A tool carousel hangs from this shelf, beside a router's gantry. Datum: the carousel's axis, x away from the machine, y to the rear. The shelf starts at a vertical plate at x = −230, 140 mm wide and centred on y = 621.5, with two upright webs on top at y = 571.5 and 671.5. When tools are changed, the head comes as near as x = −115 alongside the carousel. The gearbox stands on top, from x = −65 to 110, with four M8 screws at ±55 mm; its 90 mm output turns below the shelf. Two 10 mm ribs will run along y on top, at x = −82 and 165. A guard hangs below on M6 screws at (−45, −90), (135, −90), (−45, 150) and (135, 150). An M12 × 1 switch points down at (0, −85). The carousel with full tools weighs 450 N. One per machine, 30 a year.

The head's path rules out a straight line from the root to the carousel, so the shelf runs outward first and then forward, as an L. I cut it by laser from 15 mm S235 plate, which can be welded to its neighbours and is thick enough for M6, M8 and M12 threads.

The outward leg is 140 mm wide, like the plate it meets. The forward leg runs from x = −100 to 185. That carries both ribs with room for their welds and stays 15 mm clear of the head. It ends at y = −110, 20 mm beyond the front guard screws.

Without ribs, 450 N on a 551 mm lever would give 23 MPa and about 1.5 mm of droop, so stiffness is what the ribs are for. A 100 mm hole clears the turning output by 5 mm, and the inner corner has a 15 mm radius.

CAD program (build123d, mm):

```python
"""Arm deck. Runs out from the upright, then forward to the carousel, whose axis is the origin."""

from build123d import *

GRIND = 0.5
PITCH = {3: 0.5, 4: 0.7, 5: 0.8, 6: 1, 8: 1.25, 10: 1.5, 12: 1.75, 16: 2, 20: 2.5}  # ISO 261
GUIDE_H = 40
RAIL_PAD_T = 20
SENSOR_D = 12
UPRIGHT_X, UPRIGHT_TUBE = 1250, (150, 300, 8)
PLATE_T = 25 - 2 * GRIND
GUSSET_T = 10
BEAM_TUBE = (300, 300, 10)
BEAM_FACE = BEAM_TUBE[0] / 2
CARRIAGE_Y = -BEAM_FACE - RAIL_PAD_T - GUIDE_H - PLATE_T  # its front face
RAM_TUBE = (250, 150, 6)
RAM_BAR_T = 40
RAM_AHEAD = GUIDE_H + RAM_BAR_T
FACE_PLATE = (238, 300, 30)
REDUCER_STACK = (15, 24, 21, 5)
HEAD_PLATE = (240, 260, 20)
REDUCER_Z = RAM_TUBE[1] + FACE_PLATE[2]
OUTPUT_Z = REDUCER_Z + sum(REDUCER_STACK[1:])
SPINDLE_W = 143
MAGAZINE_X = 1665
MAGAZINE_Y = CARRIAGE_Y - RAM_AHEAD - OUTPUT_Z - 2 * HEAD_PLATE[2] - SPINDLE_W / 2  # in line with the spindle
ARM_Y = -34
ARM_T = 15
ARM_STUB_L = 70
ARM_X = UPRIGHT_X + UPRIGHT_TUBE[0] / 2 + 2 * ARM_T + ARM_STUB_L + GUSSET_T
ARM_W = 140
ARM_DECK_X = (-100, 185)
ARM_NOSE = 110
PLATFORM_BOLTS = 110
PLATFORM_HOLE = 100
GUARD_SCREWS = [(-45, -90), (135, -90), (-45, 150), (135, 150)]
UP = Rot(0, 0, 0)
HANGS = (Align.CENTER, Align.CENTER, Align.MAX)
BOTH = (-1, 1)


def corners(wide, long, x=0, y=0):
    return [(x + i * wide / 2, y + j * long / 2) for i in BOTH for j in BOTH]


def at(points, z=0, way=UP):
    """Places at (x, y) on the height z, or at (x, y, z), each looking out along way."""
    return [Pos(*p, *[z][len(p) - 2:]) * way for p in points]


def drill(places, d, depth):
    with Locations(*places):
        Cylinder(d / 2, depth, align=HANGS, mode=Mode.SUBTRACT)


def tap(places, size, depth, blind=False):
    drill(places, size, depth)
    if blind:
        drill(places, round(size - PITCH[size], 1), depth + 1.6 * PITCH[size])


def outline(points, plane=Plane.XY):
    with BuildSketch(plane) as sketch:
        with BuildLine():
            Polyline(*points, close=True)
        make_face()
    return sketch.sketch


MAGAZINE_HOME = (0, -85)

root, rear, front = ARM_X - MAGAZINE_X, ARM_Y + ARM_W / 2 - MAGAZINE_Y, ARM_Y - ARM_W / 2 - MAGAZINE_Y
with BuildPart() as deck:
    with BuildSketch() as sketch:
        add(outline([(root, rear), (root, front), (ARM_DECK_X[0], front), (ARM_DECK_X[0], -ARM_NOSE), (ARM_DECK_X[1], -ARM_NOSE), (ARM_DECK_X[1], rear)]))
        fillet(sketch.vertices().filter_by(lambda v: v.X > root + 1), 15)
        Circle(PLATFORM_HOLE / 2, mode=Mode.SUBTRACT)
    extrude(amount=ARM_T)
    tap(at(corners(PLATFORM_BOLTS, PLATFORM_BOLTS), ARM_T), 8, ARM_T)
    tap(at(GUARD_SCREWS, ARM_T), 6, ARM_T)
    drill(at([MAGAZINE_HOME], ARM_T), SENSOR_D, ARM_T)

result = deck.part
```
